Each side wall of a small hospital cart's chassis is a flat steel sheet, 1 mm thick, that stands free between the floor at height 142 mm and the folded flange along its top at height 435 mm, and it needs stiffening on its outer face inside the rear wheel arch. Measured forward from the rear axle, a square upright on the same face ends at -55 mm, a cross tube passes through the wall from -55 to -35 mm at height 395, a first vent runs from 35 to 135 mm with its lower edge at height 330, and a second vent begins at 160 mm with its lower edge at height 258; the gearbox below reaches height 210, and the tyre's inner face runs 76 mm from the wall. It sees vibration, wet cleaning and an occasional knock when a wheel is changed, and four are needed a year.

A flat sheet bends easily across its face, and a small angle on it is the simplest cure. I fold it from the same 1 mm DC01 steel as the wall, so that the two weld together without burning through, and both take one coat of paint. The fold's outer radius leaves a groove 2 mm deep along the top, where wash water would stand, and paint does not reach the lap below it, so I have the groove filled with paintable seam sealer after the last weld and before the coat.

The legs are 10 mm. One lies on the wall for the weld; the other stands out and does the stiffening, and it keeps 66 mm from the tyre. The rib is 185 mm long: it meets the upright at -55 mm, where the leg that stands out is welded to it, and ends 30 mm short of the second vent. A rib that stops only 1 mm short of the upright is tied to nothing stiff, and under vibration the bending gathers in the bare sheet of the gap, which can crack there. Its top lies at height 256, well above the gearbox. The sheet would move most at the free lower edge of the first vent, and 74 mm of it stay unstiffened between the rib and that edge. The rib keeps its height all the same: it leaves 104 mm of bare sheet between itself and the floor, and right under the vent it would leave 178 mm. A laser-cut strip with one fold needs no tool of its own.

The part in build123d (millimetres):

```python
"""Wall rib. An angle along y, with its back on x = 0.

y runs along the cart, x points out from the wall, and z is up.
The origin lies on the wall's outer face, 37.5 mm ahead of the rear axle and at height 256, the rib's top.
RIB_X gives the rib's two ends, measured forward from the rear axle.
"""

from build123d import *

TUB_T = 1
BEND_R = 1  # the groove that the fold leaves along the wall is filled with seam sealer before the coat
RIB_X = (-55, 130)  # the rear end meets the upright and is welded to it
RIB = 10


with BuildPart() as rib:
    with BuildSketch(Plane.XZ) as section:
        Polygon((0, 0), (0, -RIB), (TUB_T, -RIB), (TUB_T, -TUB_T), (RIB, -TUB_T), (RIB, 0), align=None)
        for corner, radius in (((0, 0, 0), BEND_R + TUB_T), ((TUB_T, -TUB_T, 0), BEND_R)):  # outside and inside of the fold
            fillet(section.vertices().sort_by_distance(corner)[0], radius)
    extrude(amount=(RIB_X[1] - RIB_X[0]) / 2, both=True)

result = rib.part
```
